- A thumb-operated pin that holds a sliding flat arm in one of several notches. Pressed, it lets the arm slide; released, it drops into the next hole by itself.
- Datum: the arm's face on the spring side, distances along the pin's axis.
- Arm: 5 mm thick. Holes are 8.2 mm or larger, joined in a row by a slot 4.6 mm wide.
- Spring side: a bore of 10.12 mm or wider, whose floor is 10.5 mm from the datum. In two of the four places it is stepped: 10.15 mm through a wall that lies 1.5 to 3.3 mm from the datum, then 10.4 mm or wider. The coil spring is 6 mm across and 8.5 mm long when locked.
- Thumb side: the pin passes a hole of 8.2 mm or wider and ends in a finger dish. In the same two places the 8.2 mm hole lies 6.1 to 7.9 mm from the datum, and the hole in the dish floor is 8.6 mm. The dish floor lies 12.7 to 13 mm from the datum.
- Stroke: 4 mm.
- Load: 60.5 N along the arm, reversing at every step of the wearer.
- Worn on the body, so it meets sweat. Four per exoskeleton, 1,200 a year.

The arm must pass the pin when it is pressed and be caught when it is released, so the pin is stepped. An 8 mm collar enters the hole by 3.2 mm. The 4 mm stroke lifts it 0.8 mm clear of the arm. Below it a 4 mm neck, 6.6 mm long, then stands in the slot with 0.8 mm to spare at each face.

A 10 mm body, 6.5 mm long, rests on the arm and ends the spring's travel. It leaves exactly 4 mm to the bore's floor, which ends the stroke. The spring sits in a 6.5 mm bore in the body, over a 2 mm floor.

The thumb end is 17 mm from the datum. It stands at least 4 mm proud of the dish and ends about flush when pressed.

Three edges have a 0.4 mm chamfer, because sharp ones could catch in the two stepped places. Pressed, the body's lower edge rises 0.7 mm out of the 10.15 mm hole, and the wider bore lets it sag by more than that hole's 0.075 mm of play a side; if a sharp edge hung on the rim when released, the collar would stay above the arm, which would be free to slide. The thumb end's upper edge, if sharp, could catch on the 8.2 mm hole in the same way when pressed. The collar's lower edge is the third: while the collar rests on the arm between two holes, the chamfered body stands clear of the 10.15 mm hole and can sag, and a sharp collar could then miss the arm's next hole, which leaves it as little as 0.1 mm a side. The chamfers find a hole from over 0.4 mm off centre, while a 10.4 mm bore lets the pin sag by 0.2 mm and the dish's 8.6 mm hole by 0.3 mm.

Its chamfer leaves the collar 2.8 mm to bear on, at 60.5 / (8 × 2.8) = 2.7 MPa, so steel isn't needed. All steps are round and come off a lathe in 6061-T6. Anodising resists sweat and wear.

CAD program (CadQuery, mm):

```python
"""Lock pin."""

import cadquery as cq

LOCK_D = 8
LOCK_NECK = 4
LOCK_BODY = 10
LOCK_BODY_L = 6.5
LOCK_COLLAR = 3.2
LOCK_NECK_L = 6.6
LOCK_L = 17
SPRING_SEAT = 2
SPRING_D = 6
LOCK_LEAD = 0.4  # chamfers that lead thumb end, collar and body into their holes

# (radius, z) corners of the half section
LOCK_PIN = [
    (0, -LOCK_L),
    (LOCK_D / 2 - 0.8, -LOCK_L),
    (LOCK_D / 2, 0.8 - LOCK_L),
    (LOCK_D / 2, -LOCK_COLLAR - LOCK_NECK_L - LOCK_LEAD),
    (LOCK_D / 2 - LOCK_LEAD, -LOCK_COLLAR - LOCK_NECK_L),
    (LOCK_NECK / 2, -LOCK_COLLAR - LOCK_NECK_L),
    (LOCK_NECK / 2, -LOCK_COLLAR),
    (LOCK_D / 2 - LOCK_LEAD, -LOCK_COLLAR),
    (LOCK_D / 2, LOCK_LEAD - LOCK_COLLAR),
    (LOCK_D / 2, 0),
    (LOCK_BODY / 2 - LOCK_LEAD, 0),
    (LOCK_BODY / 2, LOCK_LEAD),
    (LOCK_BODY / 2, LOCK_BODY_L - 0.4),
    (LOCK_BODY / 2 - 0.4, LOCK_BODY_L),
    (SPRING_D / 2 + 0.25, LOCK_BODY_L),
    (SPRING_D / 2 + 0.25, SPRING_SEAT),
    (0, SPRING_SEAT),
]

result = (
    cq.Workplane("XZ")
    .polyline(LOCK_PIN)
    .close()
    .revolve(360, (0, 0, 0), (0, 1, 0))
)
```
